Design the flange under the loading lid of a vacuum chamber. The lid is opened by hand for every sample, so the seal is a rubber ring on a centring ring, to ISO 1609 size 63: 95 mm rim, 12 mm thick, 70 mm recess. A full-size centring ring must drop in freely.

All depths are from the sealing face. Four claws hook in behind, between diameters of 80 and 90 mm, bearing at 10 mm. Some users fit a loose bolting collar instead, held by a 3 mm wire ring round the rim, centred at 5 mm. The chamber's neck, 76.2 mm outside and 72.9 mm inside, ends at 6 mm.

Inside is 1e-8 mbar after a bake; bakes reach 150 °C. Sixty a year. Our everyday lathe can't cut grooves in an end face.

304L, turned from a ring, gives a sealing face with circular tool marks. Those run along the rubber ring, not across it, so they open no leak path.

The bore is 70.2 mm, not 70, so that a full-size centring ring drops in. A 0.5 mm chamfer at its mouth spares the hand that reaches through. At 6 mm the bore ends in a step, and behind it a 76.4 mm socket takes the neck. The step stands inside the neck's bore, which gives the weld a corner on the vacuum side.

Round the rim runs a half-round groove of 1.5 mm radius for the wire ring; the lathe cuts it from the side. The claw groove, 80 to 90 mm across and 2 mm deep, is in the back face, where that lathe can't groove. It seals nothing, so it is milled. Between the two grooves 4 mm of metal remains.

The model, in build123d:

```python
"""ISO-K flange. ISO-K 63, its face on z = 0; the bore takes the centring ring, and its mouth is chamfered for the hand."""

from collections import namedtuple
from build123d import *

Tube = namedtuple("Tube", "od bore")
TOP_TUBE = Tube(76.2, 72.9)  # 3 x 0.065 inch
FIT = 0.2  # play on the diameter in the socket
EDGE = 0.5  # chamfer on rims and mouths
BEVEL = 0.8  # at the socket's mouth: it leads the tube in
ISO_OD, ISO_THICK, ISO_SEAT = 95, 12, 6
ISO_BORE = 70.2  # the recess of 70, with play for a full-size centring ring
RING_GROOVE_R, RING_GROOVE_AT = 1.5, 5  # for the wire ring of a bolting collar
CLAW_ID, CLAW_OD, CLAW_DEPTH = 80, 90, 2  # claw groove in the back


def socket(tube, seat, thick):
    """A tube's socket as (r, z), from its step to its bevelled mouth in the back."""
    r = (tube.od + FIT) / 2
    return [(r, -seat), (r, BEVEL - thick), (r + BEVEL, -thick)]


def rim(od, thick):
    """A flange's chamfered rim as (r, z), from the back to the face."""
    r = od / 2
    return [(r - EDGE, -thick), (r, EDGE - thick), (r, -EDGE), (r - EDGE, 0)]


with BuildPart() as flange:
    with BuildSketch(Plane.XZ):
        Polygon((ISO_BORE / 2 + EDGE, 0), (ISO_BORE / 2, -EDGE), (ISO_BORE / 2, -ISO_SEAT),
                *socket(TOP_TUBE, ISO_SEAT, ISO_THICK), *rim(ISO_OD, ISO_THICK), align=None)
        with Locations((ISO_OD / 2, -RING_GROOVE_AT)):
            Circle(RING_GROOVE_R, mode=Mode.SUBTRACT)
        with Locations((CLAW_ID / 2, -ISO_THICK)):
            Rectangle((CLAW_OD - CLAW_ID) / 2, CLAW_DEPTH, align=Align.MIN, mode=Mode.SUBTRACT)
    revolve(axis=Axis.Z)

result = flange.part
```
